The floor of a crawler's track frame has large windows for its rollers, with only 8 mm of floor left beside each. A bar along each side must carry the frame's twist past those between x = -225 and 149: 1.0 kN m when the machine stands on one end of the track.

In mm, x forward, z up from the ground:
- It is welded into the corner of floor (top face z = 143) and wall. The walls are 120 apart inside.
- Rollers of 110 diameter and 96 width turn at z = 100, x = -149, 73 and 295.
- A coil spring of 110 diameter lies along the middle at z = 215, x = -155 to 175.
- A sliding yoke comes back to x = 327, from z = 150 up. The heads of its M12 screws, 18 in diameter, stand 12 behind it, to x = 315; the lower two are at z = 168.5, 46 to each side of the middle.
- Two bulkheads, 12 thick, stand on it with their front faces at x = -169 and -232.
- 400 a year.

The windows interrupt the floor exactly where it is twisted, so the bar has to run unbroken past them. I make it 20 mm thick and 30 mm high, in S355 that welds to floor and wall. It is laser-cut from plate, because sawn bar would still need its arches milled.

The rollers are 96 mm wide and only 80 mm stays between the two bars, so they overlap. Arches of 59 mm radius about the rollers' axes give 4 mm of room. Over the crown of an arch 14 mm of height is left, which is the weakest place.

More height isn't available: the upper inner edge already passes the spring by 3 mm. The bar runs from x = -260, behind the rear bulkhead, to 313, which is 2 mm short of the yoke's screw heads. Its upper corners are clipped by 10 mm.

Those heads set the front end. With the yoke fully back, the lower two reach x = 315 and down to z = 159.5, while the clipped end stands up to 163. A bar that stopped 2 mm short of the yoke itself, at x = 325, would run 10 mm into them, so this one is 573 mm long.

CAD program (FreeCAD, mm):

```python
"""Stringer. Stands in the corner of floor and wall, arched over the rollers; x runs forward, y up."""

import FreeCAD as App
import Part
from FreeCAD import Vector

AXLE_Z = 180
ROLLER_YS = (-335, -149, 73, 295)
TRACK_IN_R = 135
FRAME_TOP = 284
ROOF_T = 10
ROOF_Z = FRAME_TOP - ROOF_T
STRINGER_T, STRINGER_H, STRINGER_L, STRINGER_REAR, STRINGER_CLIP, ARCH_ROOM = 20, 30, 573, -260, 10, 4  # carry the frame's twist past the floor's windows, and end short of the yoke's screw heads
RAIL = 20
ROLLER_D = 110
ROLLER_Z = AXLE_Z - TRACK_IN_R + ROLLER_D / 2
ARM_H = 108
ARM_PLAY = 3
RAIL_TOP_Z = ROOF_Z - RAIL / 2
ARM_Z = RAIL_TOP_Z - (RAIL + ARM_H + ARM_PLAY) / 2
FLOOR_TOP = ARM_Z - (ARM_H + ARM_PLAY) / 2

front = STRINGER_REAR + STRINGER_L
top = FLOOR_TOP + STRINGER_H
side = Part.makePolygon([
    Vector(STRINGER_REAR, FLOOR_TOP, 0),
    Vector(front, FLOOR_TOP, 0),
    Vector(front, top - STRINGER_CLIP, 0),
    Vector(front - STRINGER_CLIP, top, 0),
    Vector(STRINGER_REAR + STRINGER_CLIP, top, 0),
    Vector(STRINGER_REAR, top - STRINGER_CLIP, 0),
    Vector(STRINGER_REAR, FLOOR_TOP, 0),
])
stringer = Part.Face(side).extrude(Vector(0, 0, STRINGER_T))
for y in ROLLER_YS:
    stringer = stringer.cut(Part.makeCylinder(ROLLER_D / 2 + ARCH_ROOM, STRINGER_T, Vector(y, ROLLER_Z, 0)))

result = stringer
Part.show(result)
```
